Between two neighbouring arm roots of a quadcopter's body, this part ties floor plate and deck together, so that the deck doesn't slide over the floor when the rotors pull unevenly.

Requirements:
- Floor and deck are 54 mm apart, face to face.
- Each has three 4.5 mm holes in a row, 78 mm apart, the upper row straight above the lower.
- M4 × 8 screws enter from outside the body. The space between the plates is open at the sides until the canopy goes on; after that no nut in it can be reached.
- The roots leave 178 mm of length, measured 9 mm inboard of the row of holes; the gap widens outward.
- Load: one rotor's full thrust, 540 N, as vertical shear.
- Damp air, vibration.
- 800 a year, four per aircraft. Every gram counts.

A channel does this with one piece: its back takes the shear and its two flanges meet the plates. It is laser-cut from 1 mm 5052-H32 and bent. This alloy takes the 1 mm inside radius, where 6061-T6 would be likely to crack.

The channel is 54 mm high and 174 mm long, with 16 mm flanges. Over that length 540 N of vertical shear becomes 540 × 174 / 54 = 1.74 kN of sliding force at each flange, or 580 N a screw. On a 5.4 mm hole in 1 mm sheet that is 107 MPa.

Each flange has three such holes for M4 press nuts, so that no nut has to be held between the plates, and the lower screws can be tightened with the canopy on. Three 28 mm holes lighten the back. At a hole 26 mm of height remains, and the shear there is 21 MPa. The part is anodised, except where the nuts press in.

CAD program (build123d, mm):

```python
"""Shear web. A channel as high as the roots; its back lies on x = 0."""

from build123d import *

CLINCH = {3: (4.2, 6.3, 1.5), 4: (5.4, 7.9, 2)}  # press nuts: hole, body, height
ROOT_H = 54
WEB_L = 174
WEB_T = 1
WEB_BEND = 1
WEB_FLANGE = 16
WEB_SCREW, WEB_PITCH, WEB_HOLE, WEB_HOLE_PITCH = 9, 78, 28, 52

with BuildPart() as web:
    with BuildSketch(Plane.XZ):
        RectangleRounded(2 * ROOT_H, ROOT_H, WEB_BEND + WEB_T, align=(Align.MIN, Align.CENTER))
        with Locations((WEB_T, 0)):
            RectangleRounded(2 * ROOT_H, ROOT_H - 2 * WEB_T, WEB_BEND, align=(Align.MIN, Align.CENTER), mode=Mode.SUBTRACT)
        Rectangle(2 * WEB_FLANGE, 2 * ROOT_H, mode=Mode.INTERSECT)
    extrude(amount=WEB_L / 2, both=True)
    with BuildSketch(Plane.YZ), GridLocations(WEB_HOLE_PITCH, 1, 3, 1):
        Circle(WEB_HOLE / 2)
    extrude(amount=WEB_T, mode=Mode.SUBTRACT)
    with Locations((WEB_SCREW, 0)), GridLocations(1, WEB_PITCH, 1, 3):
        Cylinder(CLINCH[4][0] / 2, ROOT_H, mode=Mode.SUBTRACT)

result = web.part
```
